A Type 2 charging connector needs 4,000 earth contacts a year, each taking a 6 mm pin that it must meet before the live contacts do, whose sockets start 12 mm behind the connector's face, and leave after them. Measured from that face, it sits in a plastic bore with a front stop at 9.8, 9.2 across there and 9.7 at 34, and is held from behind by a sleeve that runs from 36 to 53 with a 6.5 hole; it has to seal in the bore against rain and still follow a pin that is slightly off centre. A bought louvred band, 12 long and 6.9 across outside, touches the pin, a 6 mm2 core and a 0.5 mm2 resistor lead join at the back inside the sleeve, and plugging may push on it with 20 N.

Earth has to make first, so the mouth starts at 10, which is 2 ahead of the live sockets. The part is round throughout and is turned from both ends. Brass C260 is ductile enough to crimp, and silver plating keeps the contact resistance low. The separate band does the springing, so the brass need not be springy as well.

- **Band:** it lies in a 6.9 recess behind a 1 mm lip. The recess is 12.3 long, so the band can lengthen as the pin flattens it.
- **Float:** from mouth to shoulder the socket measures 26, between stops 26.2 apart. Only a short collar, 9.5 across, fits the bore closely. The 8.5 body leaves the mouth about 0.36 to move each way.
- **Seal:** a groove in the collar holds a 1 mm O-ring, squeezed by 0.2. About 5 mm of solid brass parts the pin's bore from the wire's, so water cannot run through.
- **Crimp:** a 3.8 bore, 11 deep, takes both conductors. The 6 mm barrel leaves 3.14 x (3² - 1.9²) = 16.9 mm2 of brass.

The part in build123d (millimetres):

```python
"""Earth socket."""

from math import radians, tan
from build123d import *

POWER_AT = [(16, 0), (8, -13.9), (-8, -13.9), (-16, 0), (0, 0)]  # L1, L2, L3, N, PE
POWER = dict(at=POWER_AT[:4], tube=13.8, pin=6, start=12, body=8.5, collar=9.5, ring=8, barrel=6, bore=3.5, band=12, strip=0.15, louvres=12, pinch=0.2)
EARTH = dict(POWER, at=POWER_AT[4:], start=10, bore=3.8)  # it makes first and parts last; its barrel also takes the coding resistor's lead
PIN_PLAY = 0.2
BAND_LIP = 1
BAND_ROOM = 0.9
BAND_PLAY = 0.3
COLLAR_Z = 32
SHOULDER_Z = 36
BARREL_L = 14
CRIMP_L = 11
GROOVE_W = 1.4
RING_STRETCH = 0.1
GROOVE_Z = (COLLAR_Z + SHOULDER_Z) / 2
CRIMP_Z = SHOULDER_Z + BARREL_L
c = EARTH

r, recess, root, point = (c["pin"] + PIN_PLAY) / 2, (c["pin"] + BAND_ROOM) / 2, (c["ring"] + RING_STRETCH) / 2, tan(radians(20))
body, collar, barrel, bore = [c[size] / 2 for size in ("body", "collar", "barrel", "bore")]
with BuildPart() as contact:
    with BuildSketch(Plane.XZ):
        Polygon((r + 0.4, c["start"]), (body, c["start"]), (body, COLLAR_Z - 1), (collar, COLLAR_Z), (collar, SHOULDER_Z), (barrel, SHOULDER_Z),
                (barrel, CRIMP_Z), (bore, CRIMP_Z), (bore, CRIMP_Z - CRIMP_L), (0, CRIMP_Z - CRIMP_L - point * bore),
                (0, COLLAR_Z + point * r), (r, COLLAR_Z), (r, c["start"] + 0.4), align=None)
        with Locations((0, c["start"] + BAND_LIP)):  # recess for the band
            Rectangle(recess, c["band"] + BAND_PLAY, align=Align.MIN, mode=Mode.SUBTRACT)
        with Locations((root, GROOVE_Z)):  # O-ring groove
            Rectangle(collar, GROOVE_W, align=(Align.MIN, Align.CENTER), mode=Mode.SUBTRACT)
    revolve(axis=Axis.Z)

result = contact.part
```
